- Right wall of a thirteen-frame rack; carries its gate. 1,500 yearly; washed, 80 °C oven.
- Datum, mm: x from rack middle, y from front, z from base. Outer face x110.5; length 212, height 152.
- Frames: flats 212, bore 194, thickness 1.2, centre y106; seats z12.6, pitch 9.5; total side play 2.
- Top plate: end x99.2, z141–152; M4 screws y63/123, 3 mm dowels y57/129, 4 proud, all z146.
- Bottom bars 22x4: y57/155, underside z0.8, ends x107.7; M3 screws x103.2, ±5 along y.
- Stop bar: x99.2, y172.8; M3 screws z30.5/110.5.
- Gate: 2.5 wire, axis x104.85/y14, tips z11.3/138.2, arms 23.5 long at z3.35/148.5. Rests 76.7° and 140.7° from +x, swinging past the front; presses down 2. Spring 1.9x5 under upper tip.
- Stacking: 5x12 pin above, 5 proud; matching pin enters below; x104.85/y106. Load 50 N.

Seat pitch and gate fit both depend on accurate cuts, so the plate is milled from 6063-T6 bar, with grooves and dowel holes in one set-up. With 2 mm of side play, the groove bottoms stand 214 apart, which leaves a 3.5 mm wall. Grooves 7.8 deep end the ribs 2.2 mm outside a centred frame's bore, and R0.5 roots keep the seat flat under a centred frame.

The front 39 mm is cut down to z 142 and up to z 3, to let the gate's arms pass. Notches 1.6 deep hold the lower arm; the 2 mm press frees it by 0.4. A lug stops the swing at the shut notch, and an outside groove 1.5 deep stops it open.

The upper 2.6 mm hole narrows to 2.1 round the spring, and that shoulder ends the press. The lower hole is blind, 0.8 below the first seat. Its 60° funnel leads the tip back if the wire flexes.

The model, in CadQuery:

```python
"""Right plate."""

from math import acos, atan2, degrees, radians, sqrt, tan
import cadquery as cq

FRAME_D = 228
FRAME_FLATS = 212
WIDTH, LENGTH, HEIGHT = 221, 212, 152
SLOTS, PITCH, FIRST_SEAT = 13, 9.5, 12.6  # the seat is the top of a rib
SLOT_W, SLOT_DEPTH, ROOT_R = 5.8, 7.8, 0.5
SLOT_SPAN = FRAME_FLATS + 2
INSIDE = SLOT_SPAN - 2 * SLOT_DEPTH
SIDE_T = (WIDTH - INSIDE) / 2
SLOT_ZS = [FIRST_SEAT + SLOT_W / 2 + i * PITCH for i in range(SLOTS)]
NOSE_BEVEL, FLARE, FLARE_L = 5, 0.8, 7  # lead-in for the frames
M3 = 3
M3_CLEAR = 3.4
M3_CSK = 7
M3_DEPTH = 6
M4_CLEAR = 4.5
M4_HEAD_H = 4
M4_CBORE = 7.5
HOME_GAP = 0.2  # pressed home, each stops where the reamed hole ends
PIN_L = 12
PIN_PROUD = 5
PIN_Y = LENGTH / 2
PIN_HOLE, PIN_HOLE_DEPTH = 4.98, PIN_L - PIN_PROUD + HOME_GAP  # press fit
SOCKET_D, SOCKET_DEPTH = 5.5, 6.5  # takes the pin of the cassette below
DOWEL_YS = (-36, 36)
SLIP_HOLE, SLIP_DEPTH = 3.03, 5  # slip fit in the side plates
TOP_Y = 93
BEAM_Y = 30
TOP_SCREW_YS, TOP_SCREW_DROP = (-BEAM_Y, BEAM_Y), 6
BAR_W = 22
BAR_T = 4
BAR_LIFT = 0.8  # only the side plates stand on the load port or the cassette below
BAR_YS = [LENGTH / 2 + y for y in (-49, 49)]
MORTISE_DEPTH, MORTISE_PLAY, MORTISE_R = 9, 0.5, 2.5  # let into the side plates
BAR_SCREW_IN, BAR_SCREW_YS = 4, (-5, 5)  # screwed from below
MORTISE_H = BAR_LIFT + BAR_T
FRAME_Y = LENGTH / 2
STOP_T = 5
STOP_W = 8
STOP_R = 2
STOP_Y = FRAME_Y + sqrt((FRAME_D / 2 + STOP_R) ** 2 - (INSIDE / 2 - STOP_T + STOP_R) ** 2) + STOP_W / 2 - STOP_R
STOP_Z, STOP_SCREW_ZS = 70.5, (-40, 40)
RIB_GAP = 5  # the lower screw passes through a gap in its rib, behind the bar
WIRE_D = 2.5
GATE_Y = 14
ARM = 23.5
WIRE_R = 2 * WIRE_D  # the least for spring wire, so the upper tip's corner is round too
TIP_HOLE = 2.6
UPPER_TIP_Z = 138.2
TIP_CHAMFER = 0.2
LOCK_W, LOCK_DEPTH, PRESS = 2.7, 1.6, 2  # the notches and the stroke that frees the arm
SPRING_L = 5
SPRING_BORE = WIRE_D - 2 * TIP_CHAMFER  # the pressed tip lands on this bore's shoulder
NOSE_L, NOSE_TOP, NOSE_LIFT, STEP_R = 39, 142, 3, 2.5
PARK_W, PARK_DEPTH = 5, 1.5
RELIEF_W, RELIEF_TOP, RELIEF_DEPTH = 9, 10, 3  # room for the wire's lower bend
LOWER_HOLE_Z, BEND_ROOF_Z = 11.8, 6  # blind under the first seat; the notches are deeper at the tip's bend
TIP_CSK, TIP_CSK_ANGLE = 8.5, 60  # a funnel that clears the bend and leaves the pressed tip in its hole
LUG_W, LUG_L, LUG_Y, LUG_Z = 5, 8, GATE_Y + 3, 1  # ends the swing at the shut notch
SPRING_Z = UPPER_TIP_Z - SPRING_L
GATE_X = (INSIDE + SIDE_T) / 2
GATE_OPEN = degrees(acos((SIDE_T / 2 - PARK_DEPTH + WIRE_D / 2) / ARM))
SHORT_OF_CENTRE = 2  # shut, the arms point nearly at the frames' centre, so the wire opens away from them
GATE_SHUT = degrees(atan2(FRAME_Y - GATE_Y, -GATE_X)) + SHORT_OF_CENTRE


def drill_point(d):
    return d / 2 / tan(radians(59))


def blind_hole(d, depth):
    """What a twist drill takes out, from the origin down."""
    return (
        cq.Workplane("XZ")
        .polyline([(0, 0), (0, -depth - drill_point(d)), (d / 2, -depth), (d / 2, 0)])
        .close()
        .revolve(360, (0, 0, 0), (0, 1, 0))
    )


def slot():
    """One groove, with its flared mouth and round roots."""
    half, mouth = SLOT_W / 2, SLOT_W / 2 + FLARE
    return (
        cq.Workplane("YZ")
        .polyline([(0, -mouth), (FLARE_L, -half), (LENGTH, -half), (LENGTH, half), (FLARE_L, half), (0, mouth)])
        .close()
        .extrude(SLOT_DEPTH)
        .faces(">X")
        .edges("not |Z")
        .fillet(ROOT_R)
    )


def side_plate():
    """What both side plates share, right-handed; the rib tips lie at x = 0."""
    groove = slot()
    slip_hole = blind_hole(SLIP_HOLE, SLIP_DEPTH).rotate((0, 0, 0), (0, 1, 0), -90)
    tapped = blind_hole(M3, M3_DEPTH).rotate((0, 0, 0), (1, 0, 0), 180)
    pin_hole = blind_hole(PIN_HOLE, PIN_HOLE_DEPTH)
    socket = blind_hole(SOCKET_D, SOCKET_DEPTH).rotate((0, 0, 0), (1, 0, 0), 180)

    plate = (
        cq.Workplane("XY")
        .box(SIDE_T, LENGTH, HEIGHT, centered=False)
        .edges("|Z and <X and <Y")
        .chamfer(NOSE_BEVEL)
    )
    for z in SLOT_ZS:
        plate = plate.cut(groove.translate((0, 0, z)))
    mortises = (
        cq.Workplane("YZ")
        .pushPoints([(y, 0) for y in BAR_YS])
        .rect(BAR_W + 2 * MORTISE_PLAY, 2 * MORTISE_H)
        .extrude(MORTISE_DEPTH)
        .edges("|X")
        .fillet(MORTISE_R)
    )
    rib_gap = (
        cq.Workplane("XY")
        .box(SLOT_DEPTH, RIB_GAP, PITCH)
        .translate((SLOT_DEPTH / 2, STOP_Y, STOP_Z + STOP_SCREW_ZS[0]))
    )
    plate = plate.cut(mortises).cut(rib_gap)
    for y in DOWEL_YS:
        plate = plate.cut(slip_hole.translate((0, TOP_Y + y, HEIGHT - TOP_SCREW_DROP)))
    plate = (
        plate.copyWorkplane(cq.Workplane("YZ", origin=(SIDE_T, 0, 0)))
        .pushPoints([(TOP_Y + y, HEIGHT - TOP_SCREW_DROP) for y in TOP_SCREW_YS])
        .cboreHole(M4_CLEAR, M4_CBORE, M4_HEAD_H)
        .pushPoints([(STOP_Y, STOP_Z + z) for z in STOP_SCREW_ZS])
        .cskHole(M3_CLEAR, M3_CSK, 90)
    )
    plate = plate.cut(pin_hole.translate((SIDE_T / 2, PIN_Y, HEIGHT)))
    plate = plate.cut(socket.translate((SIDE_T / 2, PIN_Y, 0)))
    for bar in BAR_YS:
        for y in BAR_SCREW_YS:
            plate = plate.cut(tapped.translate((BAR_SCREW_IN, bar + y, MORTISE_H)))
    return plate


plate = side_plate()

# steps in the nose for the gate's arms
upper_step = (
    cq.Workplane("XY")
    .box(SIDE_T, 2 * NOSE_L, 2 * (HEIGHT - NOSE_TOP), centered=(False, True, True))
    .edges("|X")
    .fillet(STEP_R)
    .translate((0, 0, HEIGHT))
)
lower_step = cq.Workplane("XY").box(SIDE_T, NOSE_L, NOSE_LIFT, centered=False)
plate = plate.cut(upper_step).cut(lower_step)

lug = cq.Workplane("XY").box(LUG_W, LUG_L, NOSE_LIFT - LUG_Z, centered=False).translate((0, LUG_Y, LUG_Z))
plate = plate.union(lug)

# parking groove
parking = (
    cq.Workplane("XY")
    .box(PARK_DEPTH, PARK_W, HEIGHT, centered=False)
    .translate((SIDE_T - PARK_DEPTH, NOSE_L - PARK_W, 0))
)
relief = (
    cq.Workplane("YZ", origin=(SIDE_T, NOSE_L - RELIEF_W / 2, 0))
    .slot2D(2 * RELIEF_TOP, RELIEF_W, 90)
    .extrude(-RELIEF_DEPTH)
)
plate = plate.cut(parking).cut(relief)

# upper pivot, over the spring's bore
plate = (
    plate.copyWorkplane(cq.Workplane("XY", origin=(SIDE_T / 2, GATE_Y, NOSE_TOP)))
    .pushPoints([(0, 0)])
    .cboreHole(SPRING_BORE, TIP_HOLE, NOSE_TOP - UPPER_TIP_Z + PRESS, NOSE_TOP - SPRING_Z)
)

# lower pivot
plate = (
    plate.copyWorkplane(cq.Workplane("YX", origin=(SIDE_T / 2, GATE_Y, 0)))
    .pushPoints([(0, 0)])
    .cskHole(TIP_HOLE, TIP_CSK + 2 * NOSE_LIFT * tan(radians(TIP_CSK_ANGLE / 2)), TIP_CSK_ANGLE, LOWER_HOLE_Z)
)

# the two notches, deeper at the tip's bend
for reach, roof in ((ARM - WIRE_R, NOSE_LIFT + LOCK_DEPTH), (WIRE_R - LOCK_W / 2, BEND_ROOF_Z)):
    for angle in (GATE_OPEN, GATE_SHUT):
        notch = (
            cq.Workplane("XY")
            .center(reach / 2, 0)
            .slot2D(reach + LOCK_W, LOCK_W)
            .extrude(roof)
            .rotate((0, 0, 0), (0, 0, 1), angle)
            .translate((SIDE_T / 2, GATE_Y, 0))
        )
        plate = plate.cut(notch)

result = plate
```
